A toothed belt on a positioning axis runs round an idler, and this part is the idler's axle and holds its bearings to the tension block. Measured upward from the block's 8 mm boss, which has an M5 thread 6 mm deep with a plate closing it below, there follow a ball bearing 5 mm wide, a loose spacer tube 8 mm long and a second such bearing; their bores are 6 mm, the inner rings measure 8.2 mm outside and the outer rings 8.6 mm inside, and only the inner rings may be clamped. The belt pulls sideways with up to 350 N, 9 mm above the boss, a carriage passes 23.5 mm above it, tools reach the part only from above, and 1,200 are needed a year.

The side load decides the material. If the pin carried it alone, its 3.9 mm neck would see 350 x 9.7/5.8 = 585 MPa. Mild steel would yield, so it is turned from heat-treated 42CrMo4.

- **Clamping.** The 6 mm shank stops 0.8 mm above the boss, so the head presses the rings and spacer together instead of the shank bottoming. Tightened to 3 N m, the M5 thread pulls with about 3,000 N, which keeps the stack closed under the belt's pull.
- **Head.** At 8 mm wide it stays on the inner ring. It is 2.5 mm high and ends 20.5 mm above the boss, 3 mm under the carriage.
- **Thread.** It ends 5.7 mm below the boss, 0.3 mm short of the plate.
- **Drive.** A 3 mm hexagon socket, 2.5 mm deep, takes a key from above. A round hole 1 mm deeper takes the broach's chips.

The model, in CadQuery:

```python
"""Idler pin."""

import math

import cadquery as cq

IDLER_H = 18
BEARING_BORE = 6
SHOULDER_D = 8
PIN_HEAD, PIN_THREAD, PIN_KEY, KEY_DEPTH = 2.5, 5.7, 3, 2.5
PIN_RELIEF = (3.9, -0.7, 0.8)

relief_d, relief_z0, relief_z1 = PIN_RELIEF


def key_socket(flats, top):
    """For a hexagon key, with room for the broach's chips below."""
    room = (
        cq.Workplane("XY", origin=(0, 0, top - KEY_DEPTH - 1))
        .circle(flats / 2)
        .extrude(KEY_DEPTH + 1)
    )
    hexagon = (
        cq.Workplane("XY", origin=(0, 0, top - KEY_DEPTH))
        .polygon(6, flats / math.cos(math.pi / 6))
        .extrude(KEY_DEPTH)
    )
    return room.union(hexagon)


top = IDLER_H + PIN_HEAD
pin = (
    cq.Workplane("XY", origin=(0, 0, -PIN_THREAD))
    .circle(5 / 2)
    .extrude(relief_z0 + PIN_THREAD)
    .faces("<Z")
    .edges()
    .chamfer(0.5)
    .faces(">Z")
    .workplane()
    .circle(relief_d / 2)
    .extrude(relief_z1 - relief_z0)
    .faces(">Z")
    .workplane()
    .circle(BEARING_BORE / 2)
    .extrude(IDLER_H - relief_z1)
    .faces(">Z")
    .workplane()
    .circle(SHOULDER_D / 2)
    .extrude(PIN_HEAD)
    .cut(key_socket(PIN_KEY, top))
)

result = pin
```
